The body of a 3.7 kW pump motor holds a stator core 170.2 mm in diameter and 100 mm long against a torque of 10.1 N m, up to 120 °C, and gives its heat to air that a fan blows down its outside. Its end faces are 182 mm apart, with the core midway; at each end a spigot of 171.96 mm enters by 5 mm, and four M6 screws arrive on a 101 mm radius. A terminal box is screwed to one side by four M6 on a 64 mm square, centred 41 mm above the lower end and seated 113 mm from the axis, and a fan cover of 111 mm inner radius laps the top 19 mm, held by four radial M5 screws 7.5 mm below the upper end face, each 5.7 degrees anticlockwise, seen from above, of an M6 screw. The whole pump, 46 kg, is lifted by this piece; 3,000 a year.

Heat asks for many thin fins, and the joints ask for lugs and bosses all round. Die casting in A380 gives both in one shot. Four slides form the outside, so the fins on each side stand parallel to their slide instead of radially, 2.6 mm thick at the tip with 1.5 degrees of draft.

The bore is 170.0 mm, 0.2 mm under the core. Heated to 200 °C the housing grows by about 0.7 mm and the core drops in, down to a 1 mm ledge. The wall there is 4.5 mm, and the shrink stresses it by at most 71,000 × 0.2 / 170 = 84 MPa. The grip lasts to about 140 °C.

Both ends are bored to 172 mm for the spigots. The box seats on four bare metal collars inside a pocketed plinth, which gives an earth path. Three bosses at mid-height take M8 lifting eyes.

The part in build123d (millimetres):

```python
"""Housing."""

import math
from functools import cache
from build123d import *

UP = (Align.CENTER, Align.CENTER, Align.MIN)
DOWN = (Align.CENTER, Align.CENTER, Align.MAX)
MOUTH = 0.6  # the chamfer of a recess, which clears the radius at the root of its spigot
COVER_H = 49
STAGE_H = 78
BODY_H = 174
BELL_H = 114
LUG_R, LUG_W, LUG_L = 101, 16, 22
REGISTER_R, REGISTER_H = 86, 5
HOUSING_L, HOUSING_R, FIN_R, FIN_TIP, FIN_DRAFT, END_L = 182, 89.5, 109, 2.6, 1.5, 18
FIN_ROWS = {0: (7, 19), 90: (9, 14.5), 180: (7, 19), 270: (9, 14.5)}  # side: count, pitch
STAR_X, STAR_ARM, EAR_Y, EAR_Z, EARTH_PAD = 110, 13.5, 11, 7.5, (28.5, 115)
PLINTH_X, PLINTH_W, PLINTH_Z, PLINTH_SCREWS = 111.5, 80, 41, 64
LEAD_HOLE, LEAD_Z = (44, 18), 32
CORE_R = 85
CORE_L = 100
LEDGE_R = 84
COWL_R = 112
COWL_T = 1
EAR_R = COWL_R - COWL_T - 0.25  # its seats on the housing
GASKET_GAP = 1.55
SKIM = 0.3
SKIM_IN = 12
STAGE_Z = COVER_H
BODY_Z = STAGE_Z + STAGE_H
BELL_Z = BODY_Z + BODY_H
HOUSING_Z = BELL_Z + BELL_H
CORE_Z = HOUSING_Z + (HOUSING_L - CORE_L) / 2


def polar(r, angle):
    return r * math.cos(math.radians(angle)), r * math.sin(math.radians(angle))


def corners(w, h):
    return [(i * w / 2, j * h / 2) for i, j in ((1, 1), (-1, 1), (-1, -1), (1, -1))]


def square(width, radius):
    return [(x, y, radius) for x, y in corners(width, width)]


def outline(points):
    """A face through corners (u, v), or (u, v, radius) where the corner is rounded."""
    with BuildSketch() as face:
        Polygon(*[p[:2] for p in points], align=None)
        for u, v, *radius in points:
            if radius:
                fillet(face.vertices().sort_by_distance((u, v, 0))[0], radius[0])
    return face.sketch


def revolved(points):
    """A ring or disc about z, from its section (r, z)."""
    with BuildPart() as ring:
        with BuildSketch(Plane.XZ):
            add(outline(points))
        revolve(axis=Axis.Z)
    return ring.part


def tapped(d, depth, pitch):
    """A blind tapped hole, down from z = 0: the thread at its major diameter, then the rest of the drilled hole."""
    r, floor = (d - pitch) / 2, -depth - 3 * pitch
    return revolved([(0, 0), (d / 2, 0), (d / 2, -depth), (r, -depth), (r, floor), (0, floor - 0.6 * r)])


FLOOR_HOLES = corners(PLINTH_SCREWS, PLINTH_SCREWS)


def boss(face, x, y, z, depth, draft=2):
    """A drafted boss on the housing's +x side, from its outer face at x inward."""
    with BuildPart() as stub:
        with BuildSketch(Plane.YZ.offset(x)), Locations((y, z)):
            add(face)
        extrude(amount=-depth, taper=-draft)
    return stub.part


def fin_tip(y):
    return math.sqrt(FIN_R ** 2 - y ** 2)


def housing_side(side):
    """Fins and bosses that one slide forms, as if on the +x side."""
    count, pitch = FIN_ROWS[side]
    places, middle, flare = [(i - count // 2) * pitch for i in range(count)], HOUSING_L / 2, 30 * math.tan(math.radians(FIN_DRAFT))
    with BuildPart() as row:
        with BuildSketch():
            for y in places:
                with Locations((fin_tip(y), y)):
                    add(outline([(0, -FIN_TIP / 2), (0, FIN_TIP / 2), (-30, FIN_TIP / 2 + flare), (-30, -FIN_TIP / 2 - flare)]))
        extrude(amount=HOUSING_L)
        if side:  # lifting boss, with the fins beside it cut back
            with BuildSketch(*[Plane.XZ.offset(y) for y in (-pitch, pitch)]), Locations((FIN_R + 1, middle)):
                add(outline([(0, -21), (0, 21), (-14, 14.5), (-14, -14.5)]))
            extrude(amount=pitch / 3, both=True, mode=Mode.SUBTRACT)
            star = [p for a in range(0, 360, 90) for p in ((*polar(STAR_ARM, a - 8), 1), (*polar(STAR_ARM, a + 8), 1), (*polar(6, a + 45), 6))]
            add(boss(outline(star), STAR_X, 0, middle, 24, 1.5))
        else:  # plinth of the terminal box, and the earthing pad
            with BuildSketch(Plane.YZ.offset(PLINTH_X), mode=Mode.PRIVATE) as pocket:
                RectangleRounded(PLINTH_W - 7, PLINTH_W - 7, 3)
                with GridLocations(PLINTH_SCREWS + 4, PLINTH_SCREWS + 4, 2, 2):
                    RectangleRounded(14, 14, 5, mode=Mode.SUBTRACT)
            add(boss(outline(square(PLINTH_W, 9)), PLINTH_X, 0, PLINTH_Z, 34, 1))
            add(boss(pocket.sketch_local, PLINTH_X, 0, PLINTH_Z, 34, -1.2), mode=Mode.SUBTRACT)
            add(boss(outline([(u, v, 2) for u, v in corners(18, 8)]), FIN_R - 5, *EARTH_PAD, 24, 1))
        for z, end in ((0, 1), (HOUSING_L, -1)):
            add([boss(outline(corners(FIN_TIP + 1.4, END_L)), fin_tip(y), y, z + end * END_L / 2, 30, FIN_DRAFT) for y in places if abs(y) > (0 if side or z else PLINTH_W / 2)])
            add(boss(outline(corners(LUG_W - 2, LUG_L)), LUG_R + LUG_W / 2, 0, z + end * LUG_L / 2, 24))
            if side or z:
                add(boss(outline([(u, v, 4) for u, v in corners(9, 8.2)]), COWL_R, EAR_Y, z + end * EAR_Z, 26, 1) & Cylinder(EAR_R, 3 * HOUSING_L, mode=Mode.PRIVATE))
                add(boss(outline(corners(pitch, 5)), fin_tip(pitch) - 1, pitch / 2, z + end * EAR_Z, 24, 1))
        if side == 270:  # two flat pads on a fin
            add([boss(outline([(u, v, 2) for u, v in corners(5.5, 23)]), fin_tip(3 * pitch) + 0.5, 3 * pitch, middle + dz, 24, 1) for dz in (-28, 28)])
    return row.part


@cache
def housing_outside():
    with BuildPart() as housing:
        Cylinder(HOUSING_R, HOUSING_L, align=UP)
        add([housing_side(side).rotate(Axis.Z, side) for side in FIN_ROWS])
        add([boss(outline([(u, v, 2) for u, v in corners(15, high)]), x, 0, z, 14, 4).rotate(Axis.Z, a) for a in range(45, 360, 90) for x, z, high in ((100, 16, 4), (98, 4, 6))])
        add([boss(outline(corners(13, 12)), 92.5, 0, 10, 8, 4).rotate(Axis.Z, a) for a in range(45, 360, 90)])
        Cylinder(2 * FIN_R, HOUSING_L, align=UP, mode=Mode.INTERSECT)
        add(boss(outline([(u, v, 5) for u, v in corners(*LEAD_HOLE)]), LUG_R + 12, 0, LEAD_Z, 40, -1.5), mode=Mode.SUBTRACT)
        with Locations(*STAR_TAPS):  # cored leads of the threads
            Cone(2.4, 3.2, 18, align=DOWN, mode=Mode.SUBTRACT)
        with Locations(*PLINTH_TAPS), Locations((0, 0, SKIM)):  # collars on which the box is screwed down
            Cone(4.85, 4.75, 3, align=DOWN)
            Cone(2, 2.48, 26, align=DOWN, mode=Mode.SUBTRACT)
    return housing.part


def radial(r, angle, z):
    """A place on the round, with its z pointing outward."""
    return Plane((*polar(r, angle), z), x_dir=(0, 0, 1), z_dir=(*polar(1, angle), 0)).location


EAR_ANGLE = math.degrees(math.asin(EAR_Y / EAR_R))
LUG_TAPS = [Rot(0, 0, side) * Location((LUG_R, 0, z), (turn, 0, 0)) for side in FIN_ROWS for z, turn in ((0, 180), (HOUSING_L, 0))]
STAR_TAPS = [radial(STAR_X, side, HOUSING_L / 2) for side in FIN_ROWS if side]
PLINTH_TAPS = [Location((PLINTH_X + GASKET_GAP + SKIM, y, PLINTH_Z + z), (0, 90, 0)) for y, z in FLOOR_HOLES]
EAR_TAPS = [radial(EAR_R, side + EAR_ANGLE, z) for side in FIN_ROWS for z in (EAR_Z, HOUSING_L - EAR_Z) if side or z > EAR_Z]
HOUSING_TAPS = [(place, *size) for places, size in (  # thread, depth, pitch
    (LUG_TAPS, (6, 14, 1)), (STAR_TAPS, (8, 13, 1.25)), (PLINTH_TAPS, (6, 14, 1)), (EAR_TAPS, (5, 11, 0.8)), ([Location((FIN_R - 5, *EARTH_PAD), (0, 90, 0))], (5, 9, 0.8))) for place in places]


def lug_coring():
    """The cored lead of a lug's thread and the pocket behind it, down from the housing's end."""
    with BuildPart() as pins:
        with BuildSketch(), Locations((HOUSING_R + 3 - LUG_R, 0)):
            RectangleRounded(5, 9, 2)
        extrude(amount=4 - LUG_L, taper=2.3)
        Cone(1.8, 2.35, 15, align=DOWN)
    return pins.part


LEDGE_Z, LEDGE_RELIEF = CORE_Z - HOUSING_Z, (CORE_R + 0.4, 2)  # the relief's radius and width
HOUSING_MOUTH = [(REGISTER_R + MOUTH, 0), (REGISTER_R, MOUTH), (REGISTER_R, REGISTER_H + 1)]
LOWER_BORE = [*HOUSING_MOUTH, (LEDGE_R, REGISTER_H + 4), (LEDGE_R, LEDGE_Z)]
UPPER_BORE = [*[(r, HOUSING_L - z) for r, z in [*HOUSING_MOUTH, (CORE_R, REGISTER_H + 4)]], (CORE_R, LEDGE_Z)]

with BuildPart() as housing:
    add(housing_outside())
    with Locations(*LUG_TAPS):
        add(lug_coring(), mode=Mode.SUBTRACT)
    add(revolved([(0, 0), *LOWER_BORE, *UPPER_BORE[::-1], (0, HOUSING_L)]), mode=Mode.SUBTRACT)
    with Locations((0, 0, LEDGE_Z)):
        Cylinder(*LEDGE_RELIEF, align=UP, mode=Mode.SUBTRACT)
    with Locations(*PLINTH_TAPS):
        Cylinder(SKIM_IN / 2, 1, align=UP, mode=Mode.SUBTRACT)
    add([place * tapped(d, depth, pitch) for place, d, depth, pitch in HOUSING_TAPS], mode=Mode.SUBTRACT)

result = housing.part
```
